Job: give a watertight steel hull a threaded point for M10 screws, without any screw going through to the other side. One piece should serve all six places, 360 a year.

- Walls: 5, 10 and 20 mm thick, each with a 22.3 mm hole.
- What is screwed on stands 6 mm off the wall's face.
- Screws enter by 10 mm (a valve block), 15 mm (a lamp bracket) and 17 mm (a lifting eye with a 25 mm base).
- The worst load is at a lifting eye on a sloping wall: 1,500 N at 55 degrees to the screw, acting 24 mm above the eye's base.
- The hull works in 8 m of water and is of weldable mild steel.

A nut behind the wall would need a through hole and a seal. A blind thread in a welded plug needs neither, so the boss is turned from S235 bar.

A 22 mm body fits the wall's hole. A 28 mm head, 6 high, rests on the face, carries the eye's 25 mm base and sets the stand-off. The body reaches 22 mm into the wall, enough for the 20 mm one; in the thinner walls it simply stands out behind.

The M10 thread is 20 deep, so the longest screw has 3 mm to spare. With its drilled point the hole ends about 3.5 mm short of the back, and that floor keeps the water out. The eye pulls with 1,230 N across the boss, 30 mm from the wall: 36,900 N mm on 1,000 mm³, or 37 MPa in the ring of metal round the thread. The 860 N outward add 3. The thread is tapped after welding, since the heat would distort it.

The model, in build123d:

```python
"""Wall boss. A blind thread in a wall, so that no screw goes through the hull."""

from math import acos, radians, sin, tan
from build123d import *

COARSE = {3: 0.5, 4: 0.7, 5: 0.8, 6: 1, 8: 1.25, 10: 1.5, 12: 1.75, 16: 2}
G14, G12, G3 = 13.157, 20.955, 87.884  # ISO 228 pipe threads G1/4, G1/2 and G3
PITCH = {**COARSE, G14: 1.337, G12: 1.814, G3: 2.309}
BOSS_D = 22
BOSS_OUT = 6
BOSS_THREAD = 20


def outline(points):
    """A face through corners (x, y) or (x, y, radius)."""
    edges, corners = [], []
    for before, here, after in zip([points[-1], *points], points, [*points[1:], points[0]]):
        p = Vector(*here[:2])
        a, b = ((Vector(*q[:2]) - p).normalized() for q in (before, after))
        r = here[2] if len(here) > 2 else 0
        half = acos(max(-1, min(1, a.dot(b)))) / 2
        corners.append((p + a * (r / tan(half)), p + (a + b).normalized() * (r / sin(half) - r), p + b * (r / tan(half))) if r else (p,))
    for this, following in zip(corners, [*corners[1:], corners[0]]):
        if len(this) == 3:
            edges.append(Edge.make_three_point_arc(*this))
        if (following[0] - this[-1]).length > 1e-6:
            edges.append(Edge.make_line(this[-1], following[0]))
    face = Face(Wire(edges))
    return face if face.normal_at().Z > 0 else -face


def half_section(points):
    """The section of a round piece through (r, z) or (r, z, chamfer), to be revolved about z."""
    out = []
    for before, here, after in zip([points[-1], *points], points, [*points[1:], points[0]]):
        p = Vector(*here[:2])
        out += [tuple(p + (Vector(*q[:2]) - p).normalized() * here[2])[:2] for q in (before, after)] if len(here) > 2 else [here]
    return Plane.XZ * outline(out)


def turned(points):
    with BuildPart() as p:
        revolve(half_section(points), Axis.Z)
    return p.part


def tap_drill(d):
    return round((d - PITCH[d]) * 20) / 20 if d < 14 else round((d - PITCH[d]) * 4) / 4


def tapped(d, depth):
    """A blind tapped hole from z = 0 down, with the drilled end under the thread."""
    core, end = tap_drill(d) / 2, depth + 2 * PITCH[d]
    return turned([(0, 0), (d / 2, 0), (d / 2, -depth), (core, -depth), (core, -end), (0, -end - core / tan(radians(70)))])


def up(z, turn=0):
    return Location((0, 0, z), (0, 0, turn))


with BuildPart() as p:
    revolve(half_section([(0, -22), (BOSS_D / 2, -22, 1), (BOSS_D / 2, 0), (BOSS_D / 2 + 3, 0), (BOSS_D / 2 + 3, BOSS_OUT, 1), (0, BOSS_OUT)]), Axis.Z)
    with Locations(up(BOSS_OUT)):
        add(tapped(10, BOSS_THREAD), mode=Mode.SUBTRACT)

result = p.part
```
